- Four posts hold a drone's wing above its fuselage; design one that serves in all four places.
- Foot: on a flat 18 mm wide on a fuselage frame. Head: under a 15 mm wide beam of the wing, 52 mm higher.
- An M8 bolt runs through the beam and the post into the frame, and is tightened to 18 kN.
- On its way the post passes a 19 mm hole in the fuselage's shell, drilled square to the shell's curve and so leaning 22° sideways from the post, and an 18 mm hole in the wing's lower skin. The wing is lowered over the standing posts.
- Worst load, at a 12 g launch: 1,800 N fore and aft on each post, with 1,600 N along it.
- Salt air. 160 a year.

The bolt squeezes the post while the launch bends it, so both stresses add. A tube 16 mm across with an 8.5 mm bore has 144 mm² of section. The bolt gives 18,000 / 144 = 125 MPa. With both ends held, 1,800 N × 26 mm over 370 mm³ adds 126 MPa, and the load along the post 11 MPa. That makes about 260 MPa, near the yield of 6061-T6, so the post is 7075-T6.

It is turned from 18 mm bar, drilled through and faced to 52 mm. Bare 7075 pits in salt air, so the post is then anodised, about 15 µm thick, and sealed. That adds less than 0.01 mm a side, too little to matter to any fit here. The 16 mm outside leaves 1 mm all round in the wing's skin. The shell's hole is tighter: its lean narrows it to 17.6 mm across the aircraft, and the shell's curve and thickness take more, so only 0.3 mm is left on the post's outboard side. The post can shift 0.25 mm on its bolt and all but touch, so the shell's designer is asked to drill the hole 21 mm instead of 19. That leaves 1.2 mm there, and neither skin carries any of the load. A 0.5 mm chamfer at the top helps the wing find the post as it comes down.

The model, in FreeCAD, has the post's sizes before anodising:

```python
"""Wing post, 7075-T6. Sizes are before the sealed anodising, which adds less than 0.01 mm a side."""

import FreeCAD as App
import Part
from FreeCAD import Vector

POST_D = 16
POST_Z = (100, 152)


def spun(profile):
    """A profile of (radius, height) revolved about the Z axis."""
    corners = [Vector(r, 0, h) for r, h in profile]
    face = Part.Face(Part.makePolygon(corners + corners[:1]))
    return face.revolve(Vector(0, 0, 0), Vector(0, 0, 1), 360)


WING_POST = [(4.25, 0), (POST_D / 2, 0), (POST_D / 2, POST_Z[1] - POST_Z[0] - 0.5), (POST_D / 2 - 0.5, POST_Z[1] - POST_Z[0]), (4.25, POST_Z[1] - POST_Z[0])]

result = spun(WING_POST)
Part.show(result)
```
